Left half of the bracket that holds a robot's nodding head, with the tilt motor. Datum: the neck's vertical axis, X forward, Y left, z 0 on the plate it stands on.

- Turntable: 26 mm spigot, four M4 screws on a 44 mm circle at 45°. The right half's 2.5 mm foot lies on top.
- Tilt axis: along Y at z 91.5. A bearing cup sits on a face at y 30.5, with a 15 mm spigot and M3 screws at x ±12.5.
- Motor: against a face at y 28, shaft outward at z 49.5, 10 mm boss, M3 screws at x ±9, z 41.5 and 74.5.
- Right half: leg at y −28 to −30.5, flanges' outer faces at x ±26.5; M4 screws at y 0, z 21.5 and 63.5.
- The head frame swings outside y 47.5 and 36 mm above the tilt axis.

Load: 90 N, any level direction, at z 257. Indoors; 1,000 a year.

Two faces 2.5 mm apart, at y 28 and 30.5, fix the sheet: 2.5 mm S355, laser-cut and bent. One upright leg then takes the motor inside and the bearing cup outside.

A flat leg would twist under a side push. I bend a flange from each long edge, from z 13.5 to 71.5. They lie outside the right half's flanges, and four M4 screws close the pair into a box. The leg is 48 mm wide so that the flanges land there.

The foot spans the turntable under all four screws. A side push of 90 N gives 23 N m, or 396 N up one leg, 58.5 mm from the other. At 13.7 mm from the screw line that bends the 48 mm foot, net of two holes, to about 130 MPa.

The top is rounded and ends 21.5 mm above the tilt axis, inside the frame's swing.

CAD program (build123d, mm):

```python
"""Yoke left. Carries the tilt motor.

Z is measured from the floor here: the brief's z 0, the underside of the foot, lies at 620.5.
"""

import math
from build123d import *

SIDES = (1, -1)  # left, right
TILT_Z = 712
PLATE = 2.5
BEND = 2 * PLATE
CLEAR = {3: 3.4, 4: 4.5, 5: 5.5}
CLINCH = {3: (4.2, 6.3, 1.5), 4: (5.4, 7.9, 2)}  # self-clinching nuts: shank, body, height
MODULE = 1
PINION_TEETH = 21
GEAR_TEETH = 63
CENTRES = MODULE * (PINION_TEETH + GEAR_TEETH) / 2
YOKE_CIRCLE = 44
TABLE_TOP = 618
SPIGOT_D = 26
YOKE_Z = TABLE_TOP + PLATE
YOKE_Y, YOKE_X, TILT_MOTOR_Z = 28, 21.5, TILT_Z - CENTRES
YOKE_BOX, YOKE_LAP, YOKE_TIES = (634, 692), 8, (642, 684)  # the legs' flanges: from, to; how far each passes the middle; heights of their screws
WORM_HOLES = [(x, y) for x in (8, -25) for y in (-9, 9)]
CUP_Y = YOKE_Y + PLATE
CUP_SCREW = 12.5
CUP_SPIGOT = 15
X, Y, Z = Vector(1, 0, 0), Vector(0, 1, 0), Vector(0, 0, 1)


def polar(radius, degrees):
    return radius * math.cos(math.radians(degrees)), radius * math.sin(math.radians(degrees))


def level(z):
    return Plane.XY.offset(z)


def across(x):
    """Sketches in y and z; it faces forward."""
    return Plane.YZ.offset(x)


def along(y):
    """Sketches in x and z; it faces right."""
    return Plane.XZ.offset(-y)


def about_v(corners):
    return [*corners, *((-u, v, *rest) for u, v, *rest in corners[::-1])]


def circle_of(radius, count, first=45):
    return [polar(radius, first + 360 * k / count) for k in range(count)]


def holes(d, places, centre=(0, 0)):
    return [(centre[0] + u, centre[1] + v, d) for u, v in places]


def plate(plane, thickness, corners, round_holes=(), windows=()):
    """A flat of sheet. Corners: u, v and perhaps a radius; holes: u, v, diameter; windows: u, v, length, width."""
    with BuildPart() as flat:
        with BuildSketch(plane) as shape:
            Polygon(*[corner[:2] for corner in corners], align=None)
            for u, v, radius in (corner for corner in corners if len(corner) > 2):
                fillet(shape.vertices().sort_by_distance((u, v, 0))[0], radius)
            for u, v, d in round_holes:
                with Locations((u, v)):
                    Circle(d / 2, mode=Mode.SUBTRACT)
            for u, v, length, width in windows:
                with Locations((u, v)):
                    RectangleRounded(length, width, min(length, width) / 4, mode=Mode.SUBTRACT)
        extrude(amount=thickness, dir=plane.z_dir)
    return flat.part


def elbow(thickness, corner, a, b, length):
    """The bend between two flats that run along a and b; its outer corner runs from there along length."""
    centre = Vector(corner) + (a + b) * 2 * thickness
    inner, outer = ([centre - way * r for way in (a, (a + b).normalized(), b)] for r in (thickness, 2 * thickness))
    rim = [Edge.make_three_point_arc(*inner), Edge.make_line(inner[2], outer[2]), Edge.make_three_point_arc(*outer[::-1]), Edge.make_line(outer[0], inner[0])]
    return Solid.extrude(Face(Wire(rim)), length)


YOKE_SCREWS = circle_of(YOKE_CIRCLE / 2, 4)
TILT_MOTOR_HOLES = [(y, TILT_MOTOR_Z - x) for x, y in WORM_HOLES]
CUP_SCREWS = about_v([(CUP_SCREW, TILT_Z)])
YOKE_FOOT_HOLES = [(0, 0, SPIGOT_D + 0.2), *holes(4.2, YOKE_SCREWS)]
YOKE_WIDTH = {1: YOKE_X + PLATE, -1: YOKE_X}  # half of each leg's flat: the right one's flanges lie inside the left one's
TIE_SCREWS = [(0, z) for z in YOKE_TIES]


def yoke_leg(side, foot, extra_holes, tie_hole):
    """A channel on a foot whose underside lies at that height. Screwed together by their flanges, the two legs make a box."""
    half, (low, high) = YOKE_WIDTH[side], YOKE_BOX
    leg = about_v([(half, foot + BEND), (half, TILT_Z + YOKE_X, YOKE_X - 1)])
    flange = [(side * (CUP_Y - BEND), low), (side * (CUP_Y - BEND), high), (-side * YOKE_LAP, high, 3), (-side * YOKE_LAP, low, 3)]
    return [elbow(PLATE, (-half, side * CUP_Y, foot), -side * Y, Z, X * 2 * half),
            plate(along(max(side * CUP_Y, side * YOKE_Y)), PLATE, leg, [(0, TILT_Z, CUP_SPIGOT + 0.1), *holes(CLINCH[3][0], CUP_SCREWS), *extra_holes]),
            *(elbow(PLATE, (way * (half + BEND), side * CUP_Y, low), -way * X, -side * Y, Z * (high - low)) for way in SIDES),
            *(plate(across(x), PLATE, flange, holes(tie_hole, TIE_SCREWS)) for x in (half + PLATE, -half - BEND))]


half, flat = YOKE_WIDTH[1], CUP_Y - BEND
with BuildPart() as yoke:
    add(plate(level(YOKE_Z), PLATE, about_v([(half, flat), (half, -flat, 3)]), YOKE_FOOT_HOLES))
    add(yoke_leg(1, YOKE_Z, [(0, TILT_MOTOR_Z, 11), *holes(3.2, TILT_MOTOR_HOLES)], CLEAR[4]))

result = yoke.part
```
